- Carries two DIN rails with control fuses, 24 V supplies and trip terminals, behind the front cover of a battery cabinet.
- Datum: inner face of the right front post, back of the rails, deck.
- Post: 2 mm web with two 6.6 mm holes, 16 mm ahead of the rails' back, at heights 80 and 280. They are reached from the cabinet's right side.
- Rails: 100 mm long. Their slots, 5.3 mm high, are used at 24.5 and 99.5 mm from the post, at heights 100 and 235.
- Leads cross 118 mm from the post at heights 160 and 305, and must be held there.
- A card cage stands 170 mm from the post. The part enters from the front, under a brace at height 301, and may then rise behind it.
- Load: 0.5 kg of devices. Drawing a fuse takes about 15 N, up to 67 mm from the post.
- It must be earthed through the post. Indoors, up to 95% humidity.
- 1,000 a year.

Everything hangs from one post, so the part is an angle: a plate 129 × 265 mm for the rails and a leg that runs 26 mm forward, flat on the post. It is cut and folded from 2 mm galvanised sheet, which needs no dedicated tool at 1,000 a year. The zinc resists the damp and, unlike paint, leaves the threads conducting for the earth.

Drawing a fuse puts 15 × 67 = 1,000 N·mm on the fold. Over 265 × 2² / 6 = 177 mm³ that is 6 MPa.

Plain 2 mm sheet gives an M5 screw only two and a half turns, so the holes are extruded into collars. Those for the rails are 2 mm high and stand behind the plate, so the rails lie flat. Those in the leg are 1.3 mm high and point away from the post for the same reason.

At 265 mm high, the plate passes between deck and brace with 36 mm to spare. Two pairs of slots near its free edge take the cable ties.

The model, in build123d:

```python
"""Rail plate. Its origin lies on the post's inner face, at the back of the rails and the plate's lower edge, 55 mm above the deck; y points to the rear.

The positions in DIN_X, DIN_Z and DIN_PLATE_... count from the cabinet's middle and from the floor, 90 mm below the deck.
"""

from build123d import *

FRAME_T = 2
M5 = 5
COLLAR_H = 2
LOW_COLLAR_H = 1.3
OPENING = 450  # clear width of a 19 in rack, EIA-310
POST_IN = OPENING / 2
TIE_SLOT, TIE_SPAN = (10, 4), 12  # pairs of slots for cable ties
DIN_X, DIN_Z = 163, (190, 325)
DIN_PLATE_Y, DIN_PLATE_X0, DIN_PLATE_Z, DIN_PLATE_SCREW_Z = -276, 96, (145, 410), (170, 370)
DIN_PLATE_LEG, DIN_PLATE_FIX = 26, 16
DIN_PLATE_TIE_X, DIN_PLATE_TIE_Z = 107, (250, 395)
DIN_PITCH = 25
CUT = Mode.SUBTRACT
SIGNS = (-1, 1)


def at_x(x):
    """Sketch plane with y across and z up; it extrudes to the right."""
    return Plane.YZ.offset(x)


def at_z(z):
    return Plane.XY.offset(z)


def grid(us, vs):
    return [(u, v) for v in vs for u in us]


def spaced(pitch, count, middle=0):
    return [middle + (k - (count - 1) / 2) * pitch for k in range(count)]


def discs(plane, d, spots=((0, 0),)):
    with BuildSketch(plane) as sketch:
        with Locations(*spots):
            Circle(d / 2)
    return sketch.sketch


def pads(plane, w, h, spots=((0, 0),), r=0):
    with BuildSketch(plane) as sketch:
        with Locations(*spots):
            RectangleRounded(w, h, r) if r else Rectangle(w, h)
    return sketch.sketch


def strip(plane, line, t, radii=None, r=None):
    """Section of bent sheet. The metal lies left of the line; inside radii are radii[number of the corner], or r, or t."""
    face = [Vector(*p) for p in line]
    lefts = [Vector(a.Y - b.Y, b.X - a.X).normalized() for a, b in zip(face, face[1:])]
    pairs = list(zip([lefts[0], *lefts], [*lefts, lefts[-1]]))
    back = [p + (a + b) * (t / (1 + a.dot(b))) for p, (a, b) in zip(face, pairs)]
    with BuildSketch(plane) as sketch:
        Polygon(*[(p.X, p.Y) for p in face + back[::-1]], align=None)
        for k in range(1, len(face) - 1):
            inside = (radii or {}).get(k, r or t)
            inner, outer = (back[k], face[k]) if pairs[k][0].cross(pairs[k][1]).Z > 0 else (face[k], back[k])
            fillet(sketch.vertices().sort_by_distance(inner)[0], inside)
            fillet(sketch.vertices().sort_by_distance(outer)[0], inside + t)
    return sketch.sketch


def pierce(sketch, reach):
    """Cuts the sketch through what lies within reach on both sides of its plane."""
    steps = [(face, face.normal_at() * reach) for face in (sketch if isinstance(sketch, list) else sketch.faces())]
    add([Solid.extrude(face.moved(Pos(-step)), 2 * step) for face, step in steps], mode=CUT)


def collars(plane, d, t, spots, high):
    """Extruded, tapped holes in a sheet; they rise from its face on the plane."""
    extrude(discs(plane, d + t, spots), high)
    pierce(discs(plane, d, spots), max(t, abs(high)))


def tie_slots(plane, spots, upright=False):
    """A pair of slots at each spot, for a tie round wires that run across the plane, or up it."""
    order = -1 if upright else 1
    pairs = [(u + du, v + dv) for u, v in spots for du, dv in ((0, s * TIE_SPAN / 2)[::order] for s in SIGNS)]
    pierce(pads(plane, *TIE_SLOT[::order], pairs), FRAME_T)


DIN_PLATE_SPOTS = grid([DIN_PLATE_Y - DIN_PLATE_FIX], DIN_PLATE_SCREW_Z)
RAIL_SPOTS = grid(spaced(3 * DIN_PITCH, 2, DIN_X), DIN_Z)

t, (z0, z1) = FRAME_T, DIN_PLATE_Z
face = Plane((-POST_IN, 0, -z0), (1, 0, 0), (0, -1, 0))
with BuildPart() as part:
    extrude(strip(at_z(0), [(0, -DIN_PLATE_LEG), (0, t), (DIN_PLATE_X0 - POST_IN, t)], t), z1 - z0)
    collars(at_x(-t), M5, t, [(y - DIN_PLATE_Y, z - z0) for y, z in DIN_PLATE_SPOTS], -LOW_COLLAR_H)
    collars(face.offset(-t), M5, t, RAIL_SPOTS, -COLLAR_H)
    tie_slots(face, grid([DIN_PLATE_TIE_X], DIN_PLATE_TIE_Z))

result = part.part
```
